This bracket holds the top of a switch operator's cover in front of a moulded-case breaker. Two per bucket, 4,000 a year, indoors.

Datum: the breaker's front face, midway between its two upper mounting screws; z up, mm.

The M4 mounting screws, at x ±17.45, clamp the bracket to the breaker under 8 mm toothed washers. Retaining clips 0.3 thick lie between bracket and breaker.

The cover, with a paper barrier behind it, mates 12.5 ahead of the breaker. Its M5 screw comes from the front at x 0, z 18.85 and enters 6 deep. It must also earth the cover.

The breaker's lug screws lie at x 0 and ±34.9, z −4. A screwdriver needs a 12 mm wide way to each with the bracket in place.

A hand on the knob can load the cover's screw with 100 N, up or down.

The bracket joins two parallel planes, the breaker's face and the cover's seat 12.5 mm ahead of it. I make it a Z of 2 mm DC01, stamped and zinc plated: a foot under the mounting screws, a step 8.5 mm above them, and a flange for the cover.

The lug screws set the outline. At 50 mm wide, the bracket leaves 3.9 mm beside the screwdriver's way to each outer lug. For the middle lug the foot has a 12 mm notch with a round end centred on that screw.

The notch and the two 4.5 mm holes leave 32 mm of steel at the screws. With 100 N on the flange this sees 100 x 10.2 / 21.4 = 48 MPa, which is low for mild steel.

The cover's thread runs through a collar drawn rearward, 4 mm in all, as 2 mm would hold only 2.5 turns. The M5 screw's tip still ends 6.5 mm short of the breaker.

CAD program (build123d, mm):

```python
"""Upper bracket. A foot on the long screws, stepped forward to a tapped flange for the cover. Origin: between the screws, on the foot's front face."""

from build123d import *

DEPTH = 166
FRAME_T, LIGHT_T, BEND_R = 2, 1.5, 1.6
M3 = 3
M4 = 4
M5 = 5
CLEAR = {M3: 3.2, M4: 4.5, M5: 5.5}
TAPPED_H = {M4: 1.6, M5: 2}  # collars drawn out of the sheet, which lengthen its threads to 0.9 and 0.8 diameters
BAY_Z = 171
BREAKER_D = 85.7
POLE_PITCH, SCREW_ROWS = 34.9, 114.3
LUG_SCREW_IN = 4  # the lugs' screws lie so far inside the rows of mounting screws
ROWS_Z = (BAY_Z - SCREW_ROWS / 2, BAY_Z + SCREW_ROWS / 2)
SUPPORT_D = 91
REAR_BARRIER_T = 0.8
RETAINER_T = 0.3
SEAT_Y = DEPTH - SUPPORT_D - REAR_BARRIER_T
BRACKET_Y = SEAT_Y - BREAKER_D - RETAINER_T - FRAME_T  # the front face of the brackets' feet
COVER_Y, KNOB_Z = -39, 141
COVER_SETBACK = 13
COVER_SCREW_Z = 106
UPPER_BARRIER_TOP = 7.5
PAPER_T = 0.5
BRACKET_W, BRACKET_END = 50, 7.5
BRACKET_STEP, BRACKET_R, DRIVER_NOTCH = 8.5, 2, 12
UPPER_BRACKET_FACE = COVER_Y + COVER_SETBACK + LIGHT_T + PAPER_T - BRACKET_Y
REARWARD = (0, 1, 0)


def front(y):
    """Sketch plane (x, z) at depth y, facing the front."""
    return Plane.XZ.offset(-y)


def side(x):
    """Sketch plane (y, z) at x, facing right."""
    return Plane.YZ.offset(x)


def patch(u, v, radius=0):
    """A rectangle over the spans u and v."""
    with BuildSketch() as sketch:
        with Locations((sum(u) / 2, sum(v) / 2)):
            Rectangle(abs(u[1] - u[0]), abs(v[1] - v[0]))
        if radius:
            fillet(sketch.vertices(), radius)
    return sketch.sketch


def outline(*corners):
    """A polygon through (u, v) or (u, v, corner radius)."""
    with BuildSketch() as sketch:
        Polygon(*[c[:2] for c in corners], align=None)
        for u, v, radius in (c for c in corners if len(c) == 3):
            fillet(sketch.vertices().sort_by_distance((u, v, 0))[0], radius)
    return sketch.sketch


def bent(path, thickness, radius=BEND_R):
    """The section of a sheet that is bent along the middle line path, with that inner radius."""
    points = [Vector(p) for p in path]
    ways = [(b - a).normalized() for a, b in zip(points, points[1:])]
    faces = {1: [], -1: []}
    for point, before, after in zip(points, ways[:1] + ways, ways + ways[-1:]):
        mitre = Vector(0, 0, 1).cross(before + after) * (thickness / 2 / (1 + before.dot(after)))
        turn = before.cross(after).Z
        for hand, corners in faces.items():
            corner = point + mitre * hand
            rounded = (radius if turn * hand > 0 else radius + thickness,) if abs(turn) > 1e-6 else ()
            corners.append((corner.X, corner.Y, *rounded))
    return outline(*faces[-1], *reversed(faces[1]))


def turned(*steps):
    """A round piece about z from steps (diameter, from, to)."""
    with BuildPart() as piece:
        with BuildSketch(Plane.XZ):
            for d, low, high in steps:
                add(patch((0, d / 2), (low, high)))
        revolve(axis=Axis.Z)
    return piece.part


def tapped_collar(d, place, way):
    """Gives the part in hand a thread d through the frame's sheet and through a collar that stands on the face at place."""
    face = Plane(place, z_dir=way)
    add(face * turned((d + FRAME_T, 0, TAPPED_H[d])))
    add(face * turned((d, -FRAME_T, TAPPED_H[d])), mode=Mode.SUBTRACT)


def foot_openings(inward):
    """In a bracket's foot: holes for the long screws, and a notch that lets the screwdriver at the breaker's middle lug."""
    with BuildSketch() as openings:
        with GridLocations(POLE_PITCH, 0, 2, 1):
            Circle(CLEAR[M4] / 2)
        SlotCenterPoint((0, inward * BRACKET_END), (0, inward * LUG_SCREW_IN), DRIVER_NOTCH)
    return front(FRAME_T) * openings.sketch


mid, face = FRAME_T / 2, UPPER_BRACKET_FACE
screw = KNOB_Z + COVER_SCREW_Z - ROWS_Z[1]
path = [(mid, -BRACKET_END), (mid, BRACKET_STEP), (face + mid, BRACKET_STEP), (face + mid, screw + UPPER_BARRIER_TOP)]
with BuildPart() as bracket:
    extrude(side(0) * bent(path, FRAME_T), BRACKET_W / 2, both=True)
    corners = bracket.edges().filter_by(Axis.Y).group_by(Axis.Z)
    fillet(corners[0] + corners[-1], BRACKET_R)
    extrude(foot_openings(-1), FRAME_T, mode=Mode.SUBTRACT)
    tapped_collar(M5, (0, face + FRAME_T, screw), REARWARD)

result = bracket.part
```
